This gear turns the drive of a toy's wheel through a right angle and passes it on. Heights count from the gearcase floor, in mm. It runs on a fixed 2 mm steel pin, between the floor and a boss 4.2 across whose end is at 5.4. Round the pin, at 3.5 radius, the floor has a groove 1.8 wide and 0.4 deep for the stub of a gate.

Input: a nylon pinion with 10 teeth, module 0.5, shifted by 0.4, tip 6.28 across. Its axis is level at height 4.9 and points at the pin; its teeth reach from 5.2 to 9.6 from the pin's axis. The ratio here is 3:1.

Output, on the side away from the motor: a spur wheel with 28 teeth, module 0.5, 9.7 from the pin, between heights 3.1 and 4.9, to be driven at 2.8:1. Its own pin, 2 across, goes on down into the floor.

Two screw posts, 4.9 across, stand on the motor side, 11.3 from the pin. The gear turns at 3,000 rpm with up to 3.8 mN m, in grease. Yearly need: 200,000.

Both ratios settle the teeth: 30 on the crown and 10 on the spur pinion. They are one acetal moulding, which runs on the steel pin in a 2.15 mm bore without a bush.

The crown teeth stand from 7.1 to 8.2 mm radius, well inside the input pinion's length, on a disc of 8.3 mm radius that leaves about 0.5 mm to the screw posts and 0.4 mm to the output wheel's pin. They are 1.05 mm high and top out at height 2.65, so the output wheel passes over them with 0.45 mm to spare. They widen outward at the root, as their spacing does.

The 10-tooth pinion rises from the disc to height 5.2 and covers the whole width of the output wheel. Its profile is shifted by 0.4 modules against undercut.

Only a small foot, 4.4 mm across, runs on the floor, which keeps friction at a short radius and lifts the disc clear. End play is 0.35 mm between floor and boss, but the input pinion's tips meet the disc when the gear has risen 0.31 mm, just before the boss stops it; under load the crown teeth press the gear down on its foot. The gate lies on the disc's back, outside the foot, at 3.5 mm radius. There its stub has 0.3 mm over the floor and the groove's 0.4 mm besides.

The part in CadQuery (millimetres):

```python
"""Crown gear. Z = 0 lies 3.6 above the gearcase floor, the lower of BOX_FLOORS; the foot is drawn 0.15 above that floor."""

import math
import cadquery as cq

PINION, SHIFT, BACKLASH = 10, 0.4, 0.1      # teeth, profile shift, thinning in modules
ADDENDUM = {"pinion": 1.28, "wheel": 1.15}  # in modules: the long teeth stay in mesh when the bores' play is taken up
BORE_D = 2.15
WHEEL_M = 0.5
CROWN_TEETH = 30
CROWN_R = (7.1, 8.3)


def polar(at, radius, degrees):
    return at[0] + radius * math.cos(math.radians(degrees)), at[1] + radius * math.sin(math.radians(degrees))


CROWN_FACE = -2
SECOND_Z = -0.5
GEAR_T = 1.8
BOX_FLOORS = (-0.8, -3.6)


def turned(points):
    """A round piece about Z, from the (radius, z) of half its section."""
    return cq.Workplane("YZ").polyline(points).close().revolve(360, (0, 0), (0, 1))


def teeth(module, count, z):
    """The section of an involute spur gear with a tooth on +X; pinions are shifted."""
    shift, angle = SHIFT * (count == PINION), math.radians(20)
    pitch = module * count / 2
    base, root, tip = pitch * math.cos(angle), pitch - (1.25 - shift) * module, pitch + ADDENDUM["pinion" if shift else "wheel"] * module
    involute = lambda a: math.tan(a) - a
    half = lambda r: math.degrees((math.pi / 2 + 2 * shift * math.tan(angle) - BACKLASH) / count + involute(angle) - involute(math.acos(min(base / r, 1))))
    foot = max(base, root + 0.05)
    flank = [(root, half(foot)), (foot, half(foot)), ((2 * foot + tip) / 3, half((2 * foot + tip) / 3)), (tip, half(tip))]
    section = cq.Workplane("XY", origin=(0, 0, z))
    for k in range(count):
        up, down = ([polar((0, 0), r, 360 * k / count + way * a) for r, a in flank] for way in (-1, 1))
        section = section.lineTo(*up[0]) if k else section.moveTo(*up[0])
        section = (
            section.lineTo(*up[1])
            .threePointArc(up[2], up[3])
            .lineTo(*down[3])
            .threePointArc(down[2], down[1])
            .lineTo(*down[0])
        )
    return section.close()


def bore(d, z0, z1):
    """The cutter of a through bore, with a lead-in at z0."""
    return turned([(0, z0), (d / 2 + 0.25, z0), (d / 2, z0 + math.copysign(0.3, z1 - z0)), (d / 2, z1), (0, z1)])


(r0, r1), foot, face, top = CROWN_R, BOX_FLOORS[1] + 0.15, CROWN_FACE, SECOND_Z + GEAR_T + 0.3
ends = [
    cq.Wire.makePolygon(
        [cq.Vector(r, -root, face), cq.Vector(r, root, face), cq.Vector(r, tip, face + 1.05), cq.Vector(r, -tip, face + 1.05)],
        close=True,
    )
    for r, root, tip in ((r0, 0.5, 0.19), (r1 - 0.1, 0.74, 0.14))
]
crown = cq.Workplane("XY").polarArray(0, 0, 360, CROWN_TEETH).eachpoint(cq.Solid.makeLoft(ends, True))

result = (
    turned([(0, foot), (2.2, foot), (2.4, face - 1.15), (r1, face - 1.15), (r1, face), (0, face)])
    .union(crown)
    .union(teeth(WHEEL_M, PINION, face).extrude(top - face))
    .cut(bore(BORE_D, foot, top))
)
```
